Design the base plate of the camera head on a rover's mast; one is built a year. The origin is the middle of the tilting yoke that carries it from below.

The yoke's top is 50 mm in x by 60 mm in y, and is pinned at (±20, ±24). Two half shells stand on the plate and form a box from x −136 to 96 and y ±92. They are pinned at x −132 and 92, each at y ±24 and ±88. The camera is pinned at (28, −80) and (68, −80), and its lead drops through the plate near (4, 56). All pins are 4.8 mm in diameter and 12 mm long, and need 8 mm in the neighbour.

Beyond the shell's +x end we want a strip of kit holes about 40 mm wide, for small trial sensors. The head weighs about 5 N and tilts by 45° either way.

A 12 mm pin that needs 8 mm in its neighbour leaves 4 mm for the plate, and that sets the thickness. It is routed from ABS sheet, which is stiff enough for so light a head.

The outline is 272 by 184 mm: flush with the shells on three sides, and 40 mm longer at +x for the trial sensors.

Weight high on a mast is unwelcome, so the plate is a lattice. Six columns and three rows of 24 by 40 mm windows cover it, with one narrower column in the open strip. The camera's lead drops through the window at (4, 56). The bars between carry rows of 4.8 mm holes, which include those for yoke and camera; the shells' pins have holes of their own where the rows miss them.

Across a column of windows, 64 mm of bar remains. The whole 5 N acting 100 mm out gives 0.5 N m on 171 mm³, or 2.9 MPa.

The model, in build123d:

```python
"""Head floor."""

from functools import cache
from build123d import *

U = 8  # hole pitch, and a beam's section
HOLE = 4.8  # pin hole; also across a cross axle
RIM, RIM_DEPTH = 6.2, 0.8  # counterbore of a pin hole
FRAME_L, FRAME_W = 7 * U, 5 * U  # an open frame
WINDOW_L, WINDOW_W, WINDOW_R = 5 * U, 3 * U, 1.6  # its window
SKIN = 4
FRAME_HOLES = (-24, -8, 8, 24)  # along a frame's long rail
HEAD_LEFT = -136
HEAD_RIGHT = 96
HEAD_LEDGE = 136
HEAD_D = 184
HEAD_POSTS = [(x, y) for x in (HEAD_LEFT + 4, HEAD_RIGHT - 4) for y in (24, HEAD_D / 2 - 4)]
AXES = {"x": Vector(1, 0, 0), "y": Vector(0, 1, 0), "z": Vector(0, 0, 1)}
SIDES = (1, -1)


def across(axis, at):
    return {"x": Plane.YZ.offset(at), "y": Plane.XZ.offset(-at), "z": Plane.XY.offset(at)}[axis]


def spot(axis, at, point):
    return across(axis, at).from_local_coords(tuple(point))


def steps(first, last, pitch=U):
    return [first + k * pitch for k in range(round((last - first) / pitch) + 1)]


def grid(us, vs):
    return [(u, v) for u in us for v in vs]


def around(middles, offsets):
    return [m + o for m in middles for o in offsets]


def prism(axis, start, end, *corners, r=0):
    face = Face(Wire.make_polygon(corners))
    face = face.fillet_2d(r, face.vertices()) if r else face
    return [Solid.extrude(across(axis, start) * face, AXES[axis] * (end - start))]


def windows(axis, start, end, middles, w, h, r=WINDOW_R):
    (one,) = prism(axis, start, end, (-w / 2, -h / 2), (w / 2, -h / 2), (w / 2, h / 2), (-w / 2, h / 2), r=r)
    return [Pos(spot(axis, 0, m)) * one for m in middles]


def holes(axis, start, end, points, rims=1):
    """Pin holes, counterbored at start (rims=1), at both ends (2) or not at all (0)."""
    depth = abs(end - start)
    mouth = [(RIM / 2, 0), (RIM / 2, RIM_DEPTH), (HOLE / 2, RIM_DEPTH)] if rims else [(HOLE / 2, 0)]
    floor = [(HOLE / 2, depth - RIM_DEPTH), (RIM / 2, depth - RIM_DEPTH), (RIM / 2, depth)] if rims == 2 else [(HOLE / 2, depth)]
    one = turned((0, 0), *mouth, *floor, (0, depth))
    return [Plane(spot(axis, start, p), z_dir=AXES[axis] * (end - start)) * one for p in points]


def turned(*profile):
    """A solid of revolution about z, through (radius, z) corners."""
    return Solid.revolve(Face(Wire.make_polygon([(r, 0, z) for r, z in profile])), 360, Axis.Z)


def pad(*features):
    add([s for f in features for s in f])


def cut(*features):
    add([s for f in features for s in f], mode=Mode.SUBTRACT)


RAIL_HOLES = (-16, 16)  # a frame's two long rails
HEAD_FIXINGS = [(x, s * y) for x, y in HEAD_POSTS for s in SIDES]


@cache
def make_head_floor():
    columns, rows = steps(HEAD_LEFT + 20, HEAD_RIGHT - 12, FRAME_W), (-FRAME_L, 0, FRAME_L)
    with BuildPart() as floor:
        pad(windows("z", 0, SKIN, [((HEAD_LEFT + HEAD_LEDGE) / 2, 0)], HEAD_LEDGE - HEAD_LEFT, HEAD_D, 2))
        cut(windows("z", 0, SKIN, grid(columns, rows), WINDOW_W, WINDOW_L), windows("z", 0, SKIN, grid([HEAD_LEDGE - 18], rows), 20, WINDOW_L))
        points = grid(around(columns, RAIL_HOLES) + [HEAD_LEDGE - 4], around(rows, FRAME_HOLES))
        cut(holes("z", 0, SKIN, sorted({*points, *HEAD_FIXINGS}), 0))
    return floor.part


result = make_head_floor()
```
